The upper rear opening of an outdoor 4.16 kV cabinet needs a removable cover, 300 a year. Heights count from the ground and widths from the centre line. The frame offers M8 nuts at 434 mm to each side, at heights of 1212, 1351, 1628, 1905 and 2122 mm, and three more at 0 and ±217 mm in both the top and bottom rows. Sponge tape lies on the frame out to 448 mm at the sides, up to 2140 mm at the top and from 1190 mm at the bottom. The panel above ends at 2142 mm and the cover below at 1196.5 mm; the body is 914 mm wide. Two people lift the cover off by two bridge handles, each with M6 screws 117 mm apart.

The frame already supports all four edges, so the cover can stay a flat sheet without flanges. I laser-cut it from 3.04 mm mild steel, 898 x 944 mm, and powder-coat it. It covers the side tape by 1 mm, and leaves 0.5 mm to the cover below and 1 mm to the panel above.

Sixteen bolts hold it, nowhere more than 277 mm apart along an edge, so the sheet keeps the tape squeezed between them. Their 10 mm holes give M8 bolts 1 mm all round for errors in the welded frame.

It weighs 0.898 x 0.944 x 0.00304 x 7,850 = 20 kg. The handles sit 674 mm apart, one for each person. Their middle is 23 mm above the sheet's centre, so the cover hangs upright when it comes free.

The part in CadQuery (millimetres):

```python
"""Upper cover."""

import cadquery as cq

SHEET = 3.04
CLEAR = {5: 5.5, 6: 6.6, 8: 9, 10: 11}
PANEL_HOLE = 10
PANEL_HALF, BOLT_X = 449, 434
ROW_XS = (-BOLT_X / 2, 0, BOLT_X / 2)
TOP_ROW = 2122
MID_ROW = 1212
UPPER_COVER_ZS = (TOP_ROW, 1905, 1628, 1351, MID_ROW)
COVER_TOP = 2141
COVER_SEAM = 1197
LIFT_X = 337
LIFT_ZS = (738, 1692)
LIFT_CENTRES = 117


def both_sides(x, heights):
    return [(side * x, z) for side in (-1, 1) for z in heights]


UPPER_COVER_BOLTS = both_sides(BOLT_X, UPPER_COVER_ZS) + [(x, z) for z in (TOP_ROW, MID_ROW) for x in ROW_XS]


def lift_screws(z):
    return both_sides(LIFT_X, (z - LIFT_CENTRES / 2, z + LIFT_CENTRES / 2))


result = (
    cq.Workplane("XZ")
    .moveTo(0, (COVER_SEAM + COVER_TOP) / 2)
    .rect(2 * PANEL_HALF, COVER_TOP - COVER_SEAM)
    .extrude(SHEET)
    .edges("|Y")
    .fillet(2)
    .pushPoints(UPPER_COVER_BOLTS)
    .circle(PANEL_HOLE / 2)
    .cutBlind(SHEET)
    .pushPoints(lift_screws(LIFT_ZS[1]))
    .circle(CLEAR[6] / 2)
    .cutBlind(SHEET)
)
```
